This cover joins the round chassis of an indoor robot to the squarish sprayer above, and carries two switches at the rear. Heights are from the floor, plan sizes from the robot's axis.

- Below: a round light ring, radius 265, top face at 365. Its spigot, radius 261.2, enters the cover.
- Above: the sprayer, 374 x 382 with R34 corners at height 492, widening downward by 2 degrees a side to its underside at 440. It lifts off.
- At the rear an air grille, 150 wide, reaches down to 480. A 12 mm hose leaves at 472, 94 off centre.
- Inside: a plate 372 x 376, corners R24, at 426 to 430. At the rear it is cut away 120 wide, in to 118 from the axis, so that the switches pass as the cover is lowered.
- Fixing: four M4 threads at height 447, in upright faces at x = ±192, y = ±154.
- Switches at height 408: emergency stop (22.3 hole, 40 head rising 39) and power switch (19.2 hole), 48 apart. Hands strike the stop.
- Nothing beyond radius 300.
- Needed: 2,000 a year.

A moulding gives this change from round to square in one skin, with its pads and holes, and 2,000 a year carry the mould. I use white ABS with a 3 mm wall.

The foot has the light ring's radius of 265 mm, and its inside leaves the spigot 0.8 mm of play. The skin closes in to a rim at 492, with 2.5 mm of gap there, since the sprayer widens downward and has to lift out. Front and rear, the rim drops to 463 over 240 mm of width. At the rear that clears the grille at 480 and the hose, whose underside is at 466.

The switches sit in a niche 104 mm wide, whose floor lies 205 mm from the axis. The stop's head then ends at 244, well within the robot's outline.

At each screw, a 5 mm thick pad bears on the upright face at 192, and the head is sunk from outside. Slides in the mould form the screw and switch holes.

The part in CadQuery (millimetres):

```python
"""Shoulder."""

import math
import cadquery as cq

WALL = 3
DRAFT = 1
COVE = WALL / 2
RADIUS = 265
HIGH_RING_Z = 360
RING_H = 10
SHOULDER_Z, RIM_Z, RIM_OUT, RIM_GAP = HIGH_RING_Z + RING_H / 2, 492, 5, 2.5
NOTCH_Z, NOTCH_FOOT, NOTCH_TOP = 463, 120, 143
SHOULDER_SCREW_Y, SHOULDER_PAD, SHOULDER_SEAT = 154, 192, 197
NICHE_Y, NICHE_W, NICHE_FLOOR = 205, 104, 26  # switch niche in the rear slope
SWITCH_Z, STOP_X, POWER_X, STOP_HOLE, POWER_HOLE = 408, -20, 28, 22.3, 19.2  # IEC 60947-5-1 panel hole for the stop
PLATE = 4
TOP_Z = 426
TOP_TOP = TOP_Z + PLATE
BRACKET_EYE = 17
CLEAR = {3: 3.4, 4: 4.5, 6: 6.6}  # ISO 273 medium clearance holes
BODY_W = 374
BODY_D = 382
BODY_R = 34
SPRAYER_Z = 440

SCREW_Z = TOP_TOP + BRACKET_EYE
SLOPE = math.tan(math.radians(DRAFT))
NICHE = cq.Plane(
    origin=(0, NICHE_Y, SWITCH_Z),
    xDir=(-1, 0, 0),
    normal=(0, math.cos(math.radians(DRAFT)), math.sin(math.radians(DRAFT))),
)


def outline(*half, r):
    """Half an outline's corners and their mirror images, with the lowest corners rounded."""
    points = [*half, *((-x, y) for x, y in reversed(half))]
    return cq.Sketch().polygon([*points, points[0]]).vertices("<Y").fillet(r).reset()


def rounded(w, h, r):
    """A rectangle with corners of radius r."""
    return cq.Sketch().rect(w, h).vertices().fillet(r).reset()


def inside_corner(edge, solid):
    """Whether two faces meet in a sharp hollow at this edge."""
    faces = edge.ancestors(solid, "Face").Faces()
    if len(faces) != 2:
        return False
    middle = edge.positionAt(0.5)
    a, b = (face.normalAt(middle) for face in faces)
    return math.degrees(a.getAngle(b)) > 30 and solid.isInside(middle + (a - b) * 0.05)


def shoulder_r(angle, z):
    """The shoulder's radius: round over the light ring, it closes in on the square sprayer base, soonest under the notches."""
    c, s = max(abs(math.cos(angle)), 1e-9), max(abs(math.sin(angle)), 1e-9)
    x, y, r = BODY_W / 2 - BODY_R, BODY_D / 2 - BODY_R, BODY_R + RIM_OUT
    rim = min((x + r) / c, (y + r) / s)
    if rim * c > x and rim * s > y:
        rim = x * c + y * s + math.sqrt(r ** 2 - (x * s - y * c) ** 2)
    flank = min(max(1 - (NOTCH_TOP - rim * c) / 60, 0), 1)
    t = (z - SHOULDER_Z) / (NOTCH_Z + (RIM_Z - NOTCH_Z) * flank ** 2 * (3 - 2 * flank) - SHOULDER_Z)
    taper, ease = 3, 0.06
    return RADIUS - taper * t - (RADIUS - taper - rim) * t ** 3 * (1 + ease) / (t ** 2 + ease)


def shoulder_body(inset=0, past=0):
    """The solid within the shoulder's skin, or within a surface that lies inset under it."""
    sections, step = [], 0.01
    for level in range(8):
        z = SHOULDER_Z - past + (RIM_Z - SHOULDER_Z + 2 * past) * level / 7
        points = []
        for angle in (math.radians(a) for a in range(2, 360, 4)):
            r = shoulder_r(angle, z)
            rise = (shoulder_r(angle, z + step) - r) / step
            swing = (shoulder_r(angle + step, z) - shoulder_r(angle - step, z)) / (2 * step * r)
            r -= inset * math.hypot(1, rise, swing)
            points.append(cq.Vector(r * math.cos(angle), r * math.sin(angle), z))
        spline = cq.Edge.makeSpline(points, periodic=True, parameters=list(range(len(points) + 1)))
        sections.append(cq.Wire.assembleEdges([spline]))
    return cq.Workplane(obj=cq.Solid.makeLoft(sections))


def shoulder_niche(grow=0):
    half = NICHE_W / 2 + grow
    return (
        cq.Workplane(NICHE)
        .workplane(offset=-grow)
        .placeSketch(outline((half, -NICHE_FLOOR - grow), (half + 6, 90), r=20 + grow))
        .extrude(80)
        .faces("<Y")
        .edges()
        .fillet(COVE + grow)
    )


def shoulder_notches():
    profile = outline((NOTCH_FOOT, NOTCH_Z), (NOTCH_TOP, RIM_Z), (NOTCH_TOP + 1, RIM_Z + 60), r=12)
    return cq.Workplane("XZ").placeSketch(profile).extrude(RADIUS, both=True)


def switch_holes():
    """The switch holes at the rear."""
    rear = cq.Plane(origin=(0, NICHE_Y - WALL - 1, SWITCH_Z), xDir=(-1, 0, 0), normal=(0, 1, 0))
    return (
        cq.Workplane(rear)
        .moveTo(STOP_X, 0)
        .circle(STOP_HOLE / 2)
        .moveTo(POWER_X, 0)
        .circle(POWER_HOLE / 2)
        .extrude(WALL + 1 + 6)
    )


def screw_holes():
    """The two screw holes of each side, with room for the heads."""
    bore, head = CLEAR[4] / 2, 8.4 / 2
    return (
        cq.Workplane("XY", origin=(SHOULDER_SEAT, SHOULDER_SCREW_Y, SCREW_Z))
        .polyline([(-5, 0), (-5, bore - 5 * SLOPE), (0, bore), (0, head), (12, head + 12 * SLOPE), (12, 0)])
        .close()
        .revolve(360, (0, 0, 0), (1, 0, 0))
        .mirror("XZ", union=True)
        .mirror("YZ", union=True)
    )


back = SHOULDER_PAD - SHOULDER_SEAT
rib_l, rib_w, rib_h = 11.8 - back, 8, 55
ribs = (  # they bear on the brackets
    cq.Workplane("XY", origin=(SHOULDER_SEAT + 6.1 + back / 2, SHOULDER_SCREW_Y, SCREW_Z - 5))
    .rect(rib_l, rib_w)
    .workplane(offset=rib_h)
    .rect(rib_l + 2 * rib_h * SLOPE, rib_w + 2 * rib_h * SLOPE)
    .loft(ruled=True)
    .mirror("XZ", union=True)
    .mirror("YZ", union=True)
)

room = shoulder_body(WALL, 1).cut(shoulder_niche(WALL)).cut(ribs)

mouth_w, mouth_d, mouth_r = BODY_W + 2 * RIM_GAP, BODY_D + 2 * RIM_GAP, BODY_R + RIM_GAP
mouth_h = RIM_Z + 1 - SPRAYER_Z
more = mouth_h * math.tan(math.radians(0.6))
mouth = (
    cq.Workplane("XY", origin=(0, 0, RIM_Z + 1))
    .placeSketch(
        rounded(mouth_w, mouth_d, mouth_r),
        rounded(mouth_w + 2 * more, mouth_d + 2 * more, mouth_r + more).moved(cq.Location(cq.Vector(0, 0, -mouth_h))),
    )
    .loft(ruled=True)
    .union(shoulder_notches())
)

shoulder = shoulder_body().cut(room).cut(shoulder_niche())
shell = shoulder.solids().val()
shoulder = (
    cq.Workplane(obj=shell)
    .edges()
    .filter(lambda e: abs(e.Center().x) < NICHE_W and inside_corner(e, shell))
    .fillet(COVE)
)
shoulder = shoulder.cut(mouth).cut(screw_holes()).cut(switch_holes())

result = shoulder
```
